- A downward-facing drone motor hangs from this lid, which closes the underside of a round housing.
- Datum: centre of the housing's lower edge. Housing: 58 mm outside, 54 mm bore, with three 3.4 mm radial holes 3.5 mm above the edge, at 0°, 120° and 240° from outboard.
- Motor: four M3 threads, 4.5 mm deep, on a 25 mm circle at 45° to the arm. Its leads come out 17 mm outboard and need a 9.5 mm grommet hole.
- Screws in stock: M3 × 8 for the motor, M3 × 6 for the housing.
- Loads: 28 N upward from the rotor, 9 N downward at a hard landing, 0.9 N·m of torque.
- Comes off for motor changes. Salt spray.
- 200 a year.

Rotor thrust pushes this lid into its housing, so a flange against the edge carries the main load and the screws only hold weight and torque. The torque asks 0.9 / (3 × 0.027) = 11 N of each, which is little for M3.

It is a round part, turned from 6061-T6 bar, then drilled and tapped in a jig and anodised. The spigot is 53.92 mm across, a 0.08 mm fit that centres the motor yet pulls out by hand. It stands 7 mm high, so the radial threads lie at mid-height. Its bore is 46 mm, which leaves a wall of just under 4 mm. An M3 × 6 screw through the 2 mm housing wall fills that thread and ends almost flush.

The floor is 3.5 mm thick, so that an M3 × 8 screw uses all 4.5 mm of the motor's thread and goes no further.

The model, in build123d:

```python
"""Can lid."""

import math
from build123d import *

PITCH = {2.5: 0.45, 3: 0.5, 4: 0.7, 6: 1}
CLEAR = {2.5: 2.9, 3: 3.4, 4: 4.5}
LEAD_IN = 0.4
LOOM_HOLE = 9.5
CAN_D = 58
CAN_BORE = 54
CAN_BOTTOM = -17.5
CAN_FLOOR = 3.5
LID_T, LID_SPIGOT, LID_BORE, LID_SCREW_Z, LID_SCREW_ANGLES = 2.5, 7, 46, -14, (0, 120, 240)
LEAD_R = 17
MOTOR_PCD = 25


def polar(r, angle):
    return r * math.cos(math.radians(angle)), r * math.sin(math.radians(angle))


def bolt_circle(d, count, start=0):
    return [polar(d / 2, start + 360 * k / count) for k in range(count)]


def outline(points, radius=0, plane=Plane.XY):
    with BuildSketch(plane) as sketch:
        with BuildLine():
            FilletPolyline(*points, radius=radius, close=True) if radius else Polyline(*points, close=True)
        make_face()
    return sketch.sketch


def half_section(profile):
    """A profile of (radius, height) points, to be revolved about z."""
    return outline(profile, plane=Plane.XZ)


def plain(at, along, d, depth, **more):
    return dict(at=list(at), along=list(along), d=d, depth=depth, **more)


def tapped(at, along, size, length, through=False):
    return plain(at, along, round(size - PITCH[size], 2), length + (0 if through else 3 * PITCH[size]), tap=size, tap_depth=length, through=through)


def drill(holes):
    """Cuts a list of holes out of the part being built; threads stand at their major diameter."""
    for h in holes:
        with Locations(Plane(h["at"], z_dir=h["along"])):
            Cylinder(h.get("ream", h["d"]) / 2, h["depth"], align=BASE, mode=Mode.SUBTRACT)
            if "tap" in h:
                Cylinder(h["tap"] / 2, h["tap_depth"], align=BASE, mode=Mode.SUBTRACT)


BASE = (Align.CENTER, Align.CENTER, Align.MIN)
UP = (0, 0, 1)
C = LEAD_IN
MOTOR_SCREWS = bolt_circle(MOTOR_PCD, 4, 45)  # standard motor base: four M3 on a 25 circle
SPIGOT_R = (CAN_BORE - 0.08) / 2
LID_PROFILE = [(0, -LID_T), (CAN_D / 2 - C, -LID_T), (CAN_D / 2, C - LID_T), (CAN_D / 2, 0), (SPIGOT_R, 0), (SPIGOT_R, LID_SPIGOT - C),
               (SPIGOT_R - C, LID_SPIGOT), (LID_BORE / 2, LID_SPIGOT), (LID_BORE / 2, CAN_FLOOR - LID_T), (0, CAN_FLOOR - LID_T)]
LID_HOLES = ([plain((x, y, -LID_T), UP, CLEAR[3], CAN_FLOOR, through=True) for x, y in MOTOR_SCREWS] + [plain((LEAD_R, 0, -LID_T), UP, LOOM_HOLE, CAN_FLOOR, through=True)]
             + [tapped((*polar(SPIGOT_R, a), LID_SCREW_Z - CAN_BOTTOM), (*polar(-1, a), 0), 3, 5, True) for a in LID_SCREW_ANGLES])

with BuildPart() as lid:
    revolve(half_section(LID_PROFILE), Axis.Z)
    drill(LID_HOLES)

result = lid.part
```
